A regulator's gauge has a clear polycarbonate window that the user turns by hand. It needs a coloured mark, fixed to the window, that shows the wanted pressure on the dial.

Radii are from the gauge's axis, distances forward from the dial's face. The window's rim has a slot 8 mm wide, from a radius of 18.9 to 21.25 mm, open inward and outward. It lies between the rim's sill at 3.5 mm and the back of the pane at 4.7 mm. The mark goes in from outside.

A 38 × 1 O-ring runs against the sill and crosses the slot, so its track must stay level there. The dial's marks lie between radii of 13.4 and 16.3 mm. The pointer sweeps up to 1.7 mm in front of the dial, out to a radius of 15.8 mm, and must pass freely.

The only load is the O-ring's light pressure. It sees −5 to 60 °C and workshop light. 60,000 a year.

The mark is a flat arrow, moulded in green polycarbonate so that it can be welded to the polycarbonate window.

It is about 1.2 mm thick and fills the slot from the pane to the sill. Its back face is then level with the sill, and the O-ring runs over it without a step as the window turns.

The outer part is 8 mm wide to fit the slot, and its end stands 0.7 mm out of the window's rim. Inside the rim it narrows from 6 mm to a point 0.8 mm wide at a radius of 15 mm. That brings the point over the outer part of the dial's marks, while the inner end of each mark stays visible. On a 228° scale for 1 MPa, the point covers about 3°, or 0.013 MPa.

The point overlaps the pointer's path by 0.8 mm in radius. They cannot touch, because the arrow's back lies about 1.8 mm in front of the pointer.

CAD program (FreeCAD, mm):

```python
"""Marker. Z runs forward along the gauge's axis, and the dial's face lies at Z = 65.8."""

import FreeCAD as App
import Part
from FreeCAD import Vector

GAUGE_R = 21.25
GAUGE_FACE = 72
MARKER_W = 8
CASE_TOP = 68.5
PANE_Z = GAUGE_FACE - 1.5
SILL_Z = CASE_TOP + 0.82


def both_sides(points):
    return points + [(-x, y) for x, y in reversed(points) if x]


def outline(points, z):
    """A closed outline."""
    corners = [Vector(x, y, z) for x, y in points]
    return Part.Face(Part.makePolygon(corners + corners[:1]))


profile = outline(both_sides([(0.4, 15), (3, 18.4), (MARKER_W / 2, 18.4), (MARKER_W / 2, GAUGE_R + 1)]), SILL_Z)
marker = profile.extrude(Vector(0, 0, PANE_Z - SILL_Z))
marker = marker.common(Part.makeCylinder(GAUGE_R + 0.7, GAUGE_FACE))

result = marker
Part.show(result)
```
